When somebody hits the stop button on a robot's rear panel, the panel's glued edge must not take the blow. This link carries it into the frame: 300 N, pushing forward, along −y.

Datum: robot centre, x to the side, y rearward. Both seats are level, at the same height. On the panel is a lug with two M5 threads at (161, 328) and (170.6, 316.5). On the frame is a tab with one M5 thread at (235, 190); the upright behind it has its face at y 171.

The panel's position comes from the cover it is glued into, and can vary by half a millimetre. The link must not pull it out of place. The other side is a mirror image and should use the same part. It sits inside the covers, in the dry. 400 a year.

Both seats are at one height, so a flat link will do, and a flat link can be turned over for the other side. I laser-cut it from 3 mm S235 and zinc-plate it.

The lug's two screws set the direction of the first leg. That line runs past the tab, so the link needs a knee. I put it 80 from the outer screw, and a second straight leg goes from there to the tab. The strip is 18 wide, with round ends that stay 10 clear of the upright.

The worst section is at the inner lug screw. If all 300 N arrive at the tab, the lever is 235 − 170.6 = 64 mm, so the moment is 19 N m. Across 18 x 3 mm less the hole that is about 123 MPa, roughly half of yield.

The lug holes are 5.5. The tab hole is 6.6, so the screw clamps wherever the cover has placed the panel.

The part in build123d (millimetres):

```python
"""Fascia stay."""

import math
from build123d import *

CLEAR = {3: 3.4, 4: 4.5, 5: 5.5, 6: 6.6, 8: 9}  # clearance holes, ISO 273
STAY_W = 18
STAY_START = (161, 328)
STAY_ANGLE = -50
STAY_PITCH = 15
STAY_KNEE = 80
TUBE = 30
POST_X = 235
POST_Y = 156
TAB_HOLE = 19
STEEL_SHEET = 3


def along_stay(run):
    return STAY_START[0] + run * math.cos(math.radians(STAY_ANGLE)), STAY_START[1] + run * math.sin(math.radians(STAY_ANGLE))


STAY_SCREWS = [along_stay(0), along_stay(STAY_PITCH), (POST_X, POST_Y + TUBE / 2 + TAB_HOLE)]  # two in the fascia's lug, one in a tab of the post


def holes(points, d):
    """Round holes in the sketch that is being drawn."""
    with Locations(*points):
        Circle(d / 2, mode=Mode.SUBTRACT)


knee = along_stay(STAY_KNEE)
with BuildPart() as stay:
    with BuildSketch():
        for end in (STAY_SCREWS[0], STAY_SCREWS[-1]):
            SlotCenterPoint((Vector(end) + Vector(knee)) / 2, end, STAY_W)
        holes(STAY_SCREWS[:-1], CLEAR[5])
        holes(STAY_SCREWS[-1:], CLEAR[6])  # with play, so that the shell places the fascia
    extrude(amount=STEEL_SHEET / 2, both=True)

result = stay.part
```
